- Holds the fixed end of an upright cable chain beside a box, and steadies the run that stands above it.
- Datums: the box's left side face and its top edge.
- Chain: 68 mm wide, 56 mm deep. Its back is 82 mm from the face and its first pin 75 mm above the top edge. Its foot has M5 holes 49 mm apart, 7 and 27 mm above the edge, and stands 7 mm off its support.
- Box: M6 threads 55 mm in front of the chain's middle, 15 and 110 mm below the edge, and 55 mm behind it, 35 mm below.
- Two lines enter from behind, 80 to 92 mm below the edge.
- Above the box, a moving plate sweeps to 6 mm outside the side face.
- Chain and lines weigh about 3 kg and accelerate at 2 m/s², or 6 m/s² in an emergency stop. 100 a year.

An upright chain wants to lean, so it gets a channel with three sides, open toward the box. The channel is 78 mm wide in 3 mm sheet, which leaves 2 mm at each side of the chain. Its legs are 77 mm deep, 11 mm past the chain, and end 9 mm short of the moving plate.

It is 400 mm tall. It starts 125 mm below the box's edge, where it is fixed, and rises 200 mm above the first pin, nearly three links.

Two tabs fold outward from the legs onto the box, with two M6 holes in front and one behind. Below the rear tab I cut the leg away for 65 mm, and the two lines come in there.

The chain's foot is bolted through the web with nuts, because 3 mm is too thin for M5 threads. S235, laser cut, folded and painted.

CAD program (CadQuery, mm):

```python
"""Chain guide. Stands on z = 0 with its web's outside at x = 0, open toward the box, whose side face lies at x = 92 and top edge at z = 125. The chain's middle is y = 0, and the rear is +y."""

import cadquery as cq

CLEAR = {4: 4.5, 5: 5.5, 6: 6.6, 8: 9, 10: 11}
CORNER_R = 4


def row(middle, pitch, count):
    return [middle + (k - (count - 1) / 2) * pitch for k in range(count)]


Z_GUIDE = dict(w=28, h=23, pitch=80, block_w=60, block_h=42, steel=70, square=40, thread=8, deep=10, gap=10)
BEAM_Z = 851
BOX_Z = BEAM_Z + 105
BOX_H = 400
SIDE_T = 20
BOX_TOP = BOX_Z + BOX_H / 2
RAM_X = 475
RAM_Y = -190
RAM = 120
SEAT_DEEP = 3
SEAT = RAM / 2 - SEAT_DEEP
BOX_IN = SEAT + Z_GUIDE["block_h"]
BOX_W = 2 * (BOX_IN + SIDE_T)
Z_CHAIN = dict(pitch=68, h=56, w=68, r=75, bar=26, links=21, bend=57, stand=7, comb=(5, 5))
CHAIN_FOOT_HOLES = (48, 68)
CHAIN_FOOT_IN = 9.5
Z_CHAIN_FIXED = (RAM_X - 173, RAM_Y, BOX_TOP + 75)
GUIDE_T, GUIDE_W, GUIDE_LEG, GUIDE_Z, GUIDE_H = 3, 78, 77, BOX_Z + 75, 400
GUIDE_X = Z_CHAIN_FIXED[0] - Z_CHAIN["h"] / 2 - Z_CHAIN["stand"] - GUIDE_T
GUIDE_REACH = RAM_X - BOX_W / 2 - GUIDE_X
GUIDE_TAB_H, GUIDE_TAB, GUIDE_OPEN = BOX_TOP - GUIDE_Z, 28, 65  # two tabs on the box, and the cables' way in under the rear one
GUIDE_FIXINGS = [(RAM_Y + side * (GUIDE_W / 2 + 16), GUIDE_Z + z) for side, z in ((-1, 15), (-1, 110), (1, 90))]
Z_FOOT_SCREWS = [(y, Z_CHAIN_FIXED[2] - a) for a in CHAIN_FOOT_HOLES for y in row(0, Z_CHAIN["w"] - 2 * CHAIN_FOOT_IN, 2)]

t, half = GUIDE_T, GUIDE_W / 2


def tab(height):
    """The front tab, bent outward from the flange's end."""
    return (
        cq.Workplane("XY")
        .moveTo(GUIDE_LEG, -half)
        .lineTo(GUIDE_REACH - 2 * t, -half)
        .tangentArcPoint((t, -t))
        .lineTo(GUIDE_REACH - t, -half - GUIDE_TAB)
        .lineTo(GUIDE_REACH, -half - GUIDE_TAB)
        .lineTo(GUIDE_REACH, -half - t)
        .tangentArcPoint((-2 * t, 2 * t))
        .lineTo(GUIDE_LEG, t - half)
        .close()
        .extrude(height)
    )


inside = (
    cq.Workplane("XY", origin=(t, 0, 0))
    .box(2 * GUIDE_LEG, GUIDE_W - 2 * t, GUIDE_H, centered=(False, True, False))
    .edges("|Z and <X")
    .fillet(t)
)
guide = (
    cq.Workplane("XY")
    .box(GUIDE_LEG, GUIDE_W, GUIDE_H, centered=(False, True, False))
    .edges("|Z and <X")
    .fillet(2 * t)
    .cut(inside)
)
guide = guide.edges("|Y").edges(">Z").edges(">X").fillet(CORNER_R)

opening = cq.Workplane("XY", origin=(-1, half - 3 * t, 0)).box(GUIDE_LEG + 1, 3 * t, GUIDE_OPEN, centered=False)
guide = guide.cut(opening)

rear_tab = tab(GUIDE_TAB_H - GUIDE_OPEN).mirror("XZ").translate((0, 0, GUIDE_OPEN))
guide = guide.union(tab(GUIDE_TAB_H)).union(rear_tab)
guide = guide.edges("|X").edges("<Y or >Y").fillet(CORNER_R)

foot_holes = (
    cq.Workplane("YZ")
    .pushPoints([(y, z - GUIDE_Z) for y, z in Z_FOOT_SCREWS])
    .circle(CLEAR[5] / 2)
    .extrude(t)
)
tab_holes = (
    cq.Workplane("YZ", origin=(GUIDE_REACH - t, 0, 0))
    .pushPoints([(y - RAM_Y, z - GUIDE_Z) for y, z in GUIDE_FIXINGS])
    .circle(CLEAR[6] / 2)
    .extrude(t)
)

result = guide.cut(foot_holes).cut(tab_holes)
```
